A powder feeder rides on a shelf at the back of a robot's carriage. When the robot turns, its hoses, 60 mm thick, can swing toward the feeder. Please design a guard that such a hose meets first.

Datum: the middle of the guard's line on the shelf, x along the shelf. The shelf is flat steel and extends 425 mm to either side. The feeder stands behind the guard, centred at x = 125. It is 420 mm high, and its foot begins 30 mm behind the guard's middle plane. The foot is 220 mm wide; the hopper is 140 mm across and stands between 240 mm and 400 mm. Hoses arrive roughly parallel to x. They push with up to 200 N, at any height up to 540 mm.

The operator should still see the feeder and reach its front. The guard may be welded to the shelf. One machine is built a year.

A hose that lies along x needs only two supports to stop it, so the guard is an open gate and not a closed wall. Its two upright legs are each 90 mm wide and stand 420 mm apart over their outer edges, from x = -85 to x = 335. The bar over them runs from 430 mm to 540 mm, which is 120 mm above the feeder. The opening, from x = 5 to x = 245, leaves the feeder's whole front in view and in reach: its foot runs from x = 15 to x = 235, and its top ends 10 mm below the bar. An A-shape in the middle of the shelf, with its feet 800 mm apart, fails the operator: the leg at the feeder's side slants across its front and hides over three quarters of the hopper.

The worst push is 200 N at the top: 108 N m at the shelf. The two feet are each 90 mm wide and 20 mm thick, which gives 108,000 / 12,000 = 9.0 MPa. The 20 mm plate leaves 20 mm to the feeder's foot. It weighs 19 kg, and on so narrow an edge a push of 4 N at the top tips it over, so it is clamped to a square until both feet are tacked.

The whole guard is one piece of S355, laser cut, so it has no joints of its own. Its edges are broken by 0.3 mm, as hoses rub on them.

The part in build123d (millimetres):

```python
"""Trestle, drawn lying flat: x runs along the shelf, y up from it and z toward the hoses. The guard's middle plane is z = 10."""

from build123d import *

EDGE_BREAK = 0.3  # the open edges of the large plates are dressed with a hand beveller, as no barrel takes them
FLANGE_T = 20
TRESTLE = (420, 540)
TRESTLE_LEG = 90
TRESTLE_BAR = 110
FEEDER_X = 125  # the feeder's middle, which the opening faces


def prism(points, thickness, face=Plane.XY, mode=Mode.ADD):
    with BuildSketch(face, mode=Mode.PRIVATE) as outline:
        Polygon(*points, align=None)
    extrude(outline.sketch, thickness, dir=face.z_dir, mode=mode)


def break_edges(plate):
    """Chamfers outline and openings on both faces of a plate that lies on z = 0."""
    levels = plate.edges().group_by(Axis.Z)
    chamfer(levels[0] + levels[-1], EDGE_BREAK)


def mirrored(half):
    """A whole outline from its half at +x."""
    return half + [(-x, y) for x, y in reversed(half) if x]


half, high = TRESTLE[0] / 2, TRESTLE[1]
with BuildPart() as trestle:
    prism(mirrored([(half - TRESTLE_LEG, high - TRESTLE_BAR), (half - TRESTLE_LEG, 0), (half, 0), (half, high)]), FLANGE_T, Plane((FEEDER_X, 0, 0), (1, 0, 0), (0, 0, 1)))
    break_edges(trestle)

result = trestle.part
```
